- Carries a load cell on the wrist band of a powered glove, where it measures the pull at the end of a tendon.
- Cell: 19 long, 16.5 wide, 6.7 thick (mm), with an M3 thread at each end on its axis. The fixed end is the datum.
- Lead: 2.2 across, leaves one side 3.5 from the datum. It must not tug on the cell.
- Tendon: 0.5 braid in a 1.6 tube, 100 N. It comes up from the band at 62° to the cell's axis and has to pull along that axis. It ties to an eye stud 3.4 high on the cell's free end.
- The cell may touch nothing but its mounting.
- Base: sewn to webbing; the knot must stay within reach.
- Room: 40 × 30 × 12. Dry, worn on the arm. 20 a year.

A cell reads truly only if pulled along its axis, so the case has to turn the tendon as well as hold the cell. I put a grooved saddle in front of the stud. It guides the tube on a 7 mm radius, and its crest lies on the cell's axis. Turning 100 N by 62° presses on it with 2 × 100 × sin 31° = 103 N.

The case is an open tray, 25 mm wide and 9 high, so the knot can be tied in place. The cell hangs from one M3 screw through a 2.5 mm end wall, with 0.3 mm free beneath and at each side. The screw alone does not keep that gap: its 3.4 mm hole lets the cell sink 0.2 mm, and a turn of 2° puts the cell's edge on the floor. So tighten it with a strip of 0.3 mm film under the cell, between the rows of stitches, then draw the film out. The saddle begins 2.6 mm past the stud, room for the knot.

A slot 2 mm wide pinches the 2.2 mm lead and takes any tug. Eight 1.6 mm holes in the 1.6 mm floor spread the pull over the stitches, 12.5 N each. Six of them lie under the cell, so the thread must be thinner than the 0.3 mm gap.

Pocket, saddle and curved groove come in one filament print in PETG, flat on its floor.

The part in FreeCAD (millimetres):

```python
"""Sensor case. x runs along the cell from the end wall's outer face, so the cell's fixed end is at x = 2.5; z runs up from the webbing."""

import FreeCAD as App
import Part
from FreeCAD import Vector

FORE = Vector(1, 0, 0)
CELL_W = 16.5
CELL_T = 6.7
CELL_PLAY = 0.3
CELL_LEAD_AT = 3.5
LEAD_D = 2.2
LEAD_GRIP = 2
TUBE_D = 1.6
SEW_HOLE = 1.6
CASE_L, CASE_W, CASE_T, CASE_FLOOR, CASE_END, CASE_LIP = 30.3, 25, 9, 1.6, 2.5, 1.2
CASE_AXIS = CASE_FLOOR + CELL_PLAY + CELL_T / 2
SADDLE_X = 27.5
SADDLE_R = 7
SADDLE_W = 5
CASE_STITCHES = (5.5, CASE_W / 2, 4, 2)  # spacings and counts of the holes


def block(x, y, z):
    return Part.makeBox(x[1] - x[0], y[1] - y[0], z[1] - z[0], Vector(x[0], y[0], z[0]))


def across(width):
    return -width / 2, width / 2


def saddle_disc(radius, width):
    return Part.makeCylinder(radius, width, Vector(SADDLE_X, -width / 2, CASE_AXIS - SADDLE_R), Vector(0, 1, 0))


case = block((0, CASE_L), across(CASE_W), (0, CASE_T))
corners = [e for e in case.Edges if e.BoundBox.ZLength > CASE_T / 2]
case = case.makeFillet(1, corners)
case = case.cut(block((CASE_END, CASE_L - CASE_LIP), across(CELL_W + 2 * CELL_PLAY), (CASE_FLOOR, CASE_T)))

# the saddle, then its groove
quarter = block((SADDLE_X, SADDLE_X + CASE_L), across(CASE_W), (0, CASE_T))
saddle = saddle_disc(SADDLE_R + TUBE_D / 4, SADDLE_W).common(quarter)
case = case.fuse(saddle).removeSplitter()
groove_w = TUBE_D + CELL_PLAY
groove = saddle_disc(SADDLE_R + TUBE_D, groove_w).cut(saddle_disc(SADDLE_R - TUBE_D / 2, groove_w))
case = case.cut(groove.common(quarter))

# the lead is pressed into this slot
lead_x = CASE_END + CELL_LEAD_AT
lead_z = CASE_AXIS - LEAD_D / 2
cuts = [block((lead_x - LEAD_GRIP / 2, lead_x + LEAD_GRIP / 2), (-CASE_W * 3 / 4, -CASE_W / 4), (lead_z, lead_z + CASE_T))]

dx, dy, nx, ny = CASE_STITCHES
for i in range(nx):
    for j in range(ny):
        x = CASE_L / 2 + (i - (nx - 1) / 2) * dx
        y = (j - (ny - 1) / 2) * dy
        cuts.append(Part.makeCylinder(SEW_HOLE / 2, CASE_T, Vector(x, y, -1)))

cuts.append(Part.makeCylinder(3.4 / 2, CASE_END, Vector(0, 0, CASE_AXIS), FORE))

for tool in cuts:
    case = case.cut(tool)

result = case.removeSplitter()
Part.show(result)
```
